A terminal that brings current from a soldered lead to a motor brush. Each motor has two, so 100,000 a year are needed. Datum: the centre of the rivet that joins it to the brush spring; distances run outward, away from the motor.

- Brush spring: 3 mm wide, held by a 1 mm rivet.
- Plastic carrier, moulded round the terminal from 2.7 to 5.3 mm. Its sleeve is 2.2 mm thick and insulates the terminal from a steel cap. A tug on the lead must not pull the terminal out.
- The customer's lead is hooked in and soldered by hand at the outer end, which reaches 10.7 mm.
- Current: 0.3 A in use, up to 1.2 A for a few seconds.
- Dry room, some dust.

Brass strip solders well, conducts well and blanks cleanly, so the terminal is stamped flat from 0.5 mm sheet with no bends. In the 2.2 mm sleeve this leaves 0.85 mm of plastic on each face.

It is 3 mm wide, like the spring it meets, and runs from 1.6 mm below the rivet to the tip at 10.7 mm. A 1.2 mm hole at 3.7 mm lies wholly inside the carrier. Plastic flows through it and locks the terminal against a tug.

The outer end has a slot of 1.4 × 2 mm to hook the lead through. Beside it 2 × 0.8 mm of width remains, or 0.8 mm², so 1.2 A is only 1.5 A/mm². The last 1.5 mm tapers to 2 mm, and the corners are rounded by 0.3 mm.

CAD program (CadQuery, mm):

```python
"""Tag. Flat in xy, with the rivet at the origin and the solder eye and the tapered tip toward +y."""

import cadquery as cq

BODY_L = 56
LEAD_IN = 0.3
PAD_AT = 4.5
CAGE_L = 16.5
BASE_T = 4
BASE_AT = PAD_AT + CAGE_L
CAN_T = 1
CAN_AT = BASE_AT + BASE_T
CAP_T, CAP_SUNK = 1, 1
CAP_AT = BODY_L - CAP_SUNK - CAP_T
LAMINATION_T, LAMINATIONS = 0.5, 22
CORE_FROM = 4.5  # from the can's floor
STACK_ROOM = 1.3  # free length on the motor's rotor, in front of the commutator
INSULATOR_L = 3.1
BAR_L = 5.5
HUB_FLANGE_T = 1
HUB_COLLAR_L = 1.6
CORE_L = LAMINATIONS * LAMINATION_T
CORE_AT = CAN_AT + CAN_T + CORE_FROM
HUB_AT = CORE_AT + CORE_L + INSULATOR_L + STACK_ROOM
BAR_AT = HUB_AT + HUB_FLANGE_T
TAG_W = 3
TAG_T = 0.5
TAG_OUT = 5
TAG_EYE_W, TAG_EYE_L, TAG_EYE_FROM = 1.4, 2, 2.3
TAG_TIP_W, TAG_TAPER_L, TAG_CORNER = 2, 1.5, 0.3
TAG_ROOT_L, TAG_ANCHOR_D = 1.6, 1.2  # below the rivet, and the hole that the carrier fills
RIVET_D = 1
BRUSH_AT = BAR_AT + (HUB_COLLAR_L + BAR_L - LEAD_IN) / 2  # the middle of the bare track
TAG_L = BODY_L + TAG_OUT - BRUSH_AT  # from the rivet to the tip

side = [(TAG_W / 2, -TAG_ROOT_L), (TAG_W / 2, TAG_L - TAG_TAPER_L), (TAG_TIP_W / 2, TAG_L)]
tag = (
    cq.Workplane("XY")
    .polyline(side + [(-x, y) for x, y in side[::-1]])
    .close()
    .extrude(TAG_T)
    .edges("|Z")
    .fillet(TAG_CORNER)
    .pushPoints([(0, TAG_L - TAG_EYE_FROM)])
    .slot2D(TAG_EYE_L, TAG_EYE_W, 90)
    .cutThruAll()
    .pushPoints([(0, 0)])
    .circle(RIVET_D / 2)
    .cutThruAll()
    .pushPoints([(0, CAP_AT - BRUSH_AT)])
    .circle(TAG_ANCHOR_D / 2)
    .cutThruAll()
)

result = tag
```
